Behind the sheet-metal plate that squares a bag there are two swinging hangers, and something has to tie them together and carry the sheet. Only one hanger is driven, so up to 74 N m about the pivot must reach the other through this part.

Datum: the pivot axis, midway between the hangers. Their inner faces are at y ±95. Each has two 6.6 screw holes at w −112 and −78, a 6 dowel hole at w −67 and an upright dowel slot at w −123, all on one line 6 behind the sheet's back. The sheet has four M6 studs, 25 long, at y ±65 and w −112 and −78; their nuts are tightened from behind. There is at least 30 mm free behind the part. Weight on the swinging side slows the gripper, so keep it low. Dusty air. We build 120 yearly.

The hangers' holes lie 6 behind the sheet, so a 12 mm plate puts them in the middle of its edge, with 3 of metal on each side of an M6 thread. It is 6061-T6, cut by laser; the ends are milled to a length of 190, then tapped and reamed in a jig.

It stands 70 high, from w −130 to −60, which leaves 7 from each dowel's centre to the edge. The dowels are pressed 10 deep into the ends and carry the twist across the joint; the M6 threads are 15 deep. The sheet's studs pass through 6.6 holes, clear of those threads.

A window of 106 × 46 takes out about 158 g of the 431. What stays is a closed frame, with rails 12 high and solid ends 42 long where screws, dowels and studs sit. The window's corners have a 7 radius. Anodised, with the fits masked.

The part in CadQuery (millimetres):

```python
"""Plate bar, drawn lying flat: x runs along the pivot axis from midway between the hangers, y is the brief's w, and the face on z = 0 lies against the sheet."""

import cadquery as cq

PITCH = {4: 0.7, 5: 0.8, 6: 1, 8: 1.25, 10: 1.5, 12: 1.75}
CLEAR = {4: 4.5, 5: 5.5, 6: 6.6, 8: 9, 10: 11, 12: 13}
TIGHT = 0.02
DOWEL = 6
POCKET_R = 7
HANGER_Y = 101
HANGER_T = 12
HANGER_IN = HANGER_Y - HANGER_T / 2
PLATE_BAR_W, PLATE_BAR_SCREW_W, PLATE_BAR_DOWEL_W = (-130, -60), (-112, -78), (-123, -67)
PLATE_BAR_WINDOW = ((-53, 53), (-118, -72))
STUDS = [(y, w) for y in (-65, 65) for w in PLATE_BAR_SCREW_W]


def window(x, y):
    """A rounded opening between two x and two y."""
    return block(x, y, (0, HANGER_T)).edges("|Z").fillet(POCKET_R)


def drilled(body, points, face, d, depth):
    """Holes that start at these points of a face."""
    return body.copyWorkplane(cq.Workplane(face)).pushPoints(points).hole(d, depth)


def tapped(body, points, face, size, depth):
    """Blind threads, with the tap drill three pitches deeper."""
    body = drilled(body, points, face, size, depth)
    return drilled(body, points, face, {4: 3.3, 5: 4.2, 6: 5, 8: 6.8, 10: 8.5, 12: 10.2}[size], depth + 3 * PITCH[size])


def block(x, y, z):
    """A box between two x, two y and two z."""
    return cq.Workplane("XY", origin=(x[0], y[0], z[0])).box(x[1] - x[0], y[1] - y[0], z[1] - z[0], centered=False)


bar = block((-HANGER_IN, HANGER_IN), PLATE_BAR_W, (0, HANGER_T))
bar = bar.cut(window(*PLATE_BAR_WINDOW))
bar = drilled(bar, STUDS, cq.Plane(origin=(0, 0, HANGER_T)), CLEAR[6], HANGER_T)
for side in (1, -1):
    face = cq.Plane(origin=(side * HANGER_IN, 0, HANGER_T / 2), xDir=(0, 1, 0), normal=(side, 0, 0))
    bar = tapped(bar, [(w, 0) for w in PLATE_BAR_SCREW_W], face, 6, 15)
    bar = drilled(bar, [(w, 0) for w in PLATE_BAR_DOWEL_W], face, DOWEL - TIGHT, 12)

result = bar
```
